The inner lining of an incubator's door is a 1.2 mm steel sheet whose two upright edges, 948 mm apart, must be held flat on the door's frame by one part each, 800 a year. Fixing is by five 2.9 mm tapping screws per side, 7 mm in from the lining's edge and, from the lowest, at 0, 105, 245, 385 and 490 mm; the parts that edge its top and bottom, 14 mm wide and screwed to the lining alone, are centred 509 mm apart and end 459.5 mm from the door's middle. The hinge's screws hold the lining's lower flange to the frame. A hollow door gasket bears on the lining from 458 mm inward, and a gas spring bracket pulls the lining off the frame with about 180 N near the left edge.

Screw heads alone would dimple a thin lining and let it bow between them, so a strip spreads their pressure along the whole edge. It is 14 mm wide: flush with the lining's edge outside, and 2 mm clear of the gasket inside, so the seal runs on smooth sheet.

The length of 523 mm brings both ends level with the outer edges of the top and bottom strips, and the four close into a frame. The 180 N is shared by the left strip's two lowest screws and the hinge's screws below, well within what 2.9 mm screws hold.

A flat strip without bends or countersinks is the same from both faces, so one part serves left and right. It is laser-cut from 1.2 mm 5052 aluminium, which doesn't rust in the damp beside the gasket, and powder-coated. The holes are 3.4 mm, which gives the five screws room to find their pilots.

CAD program (build123d, mm):

```python
"""Side retainer, upright along z: its lowest hole, the brief's 0, is at z = 175, and y = 0 is its middle line."""

from build123d import *

FRONT = (1, 0, 0)
REAR = (-1, 0, 0)
RIGHT = (0, 1, 0)
UP = (0, 0, 1)
SIDES = (-1, 1)
CUT = Mode.SUBTRACT
CLEAR = {2.9: 3.2, 3: 3.4, 3.5: 4, 4: 4.5, 4.2: 4.5, 4.8: 5.5, 5: 5.5, 6: 6.6, 8: 9, 12: 13.5}  # hole for each screw
THIN_T = 1.2
RETAINER_W = 14
RETAINER_Z = (175, 684)
SIDE_FIXINGS = (RETAINER_Z[0], 280, 420, 560, 665)


def on(point, way=UP, along=None):
    """A place whose z points along way."""
    return Plane(point, along or (RIGHT if way in (FRONT, REAR) else FRONT), way).location


def slab(x, y, z, mode=Mode.ADD):
    """A box between two values on each axis."""
    with Locations(tuple(sum(span) / 2 for span in (x, y, z))):
        Box(*(abs(b - a) for a, b in (x, y, z)), mode=mode)


def about(middle, size):
    return middle - size / 2, middle + size / 2


def holes(points, way, d, reach=8):
    with Locations(*[on(p, way) for p in points]):
        Cylinder(d / 2, 2 * reach, mode=CUT)


with BuildPart() as strip:
    slab((0, THIN_T), about(0, RETAINER_W), [z + s * RETAINER_W / 2 for z, s in zip(RETAINER_Z, SIDES)])
    holes([(0, 0, z) for z in SIDE_FIXINGS], FRONT, CLEAR[3])

result = strip.part
```
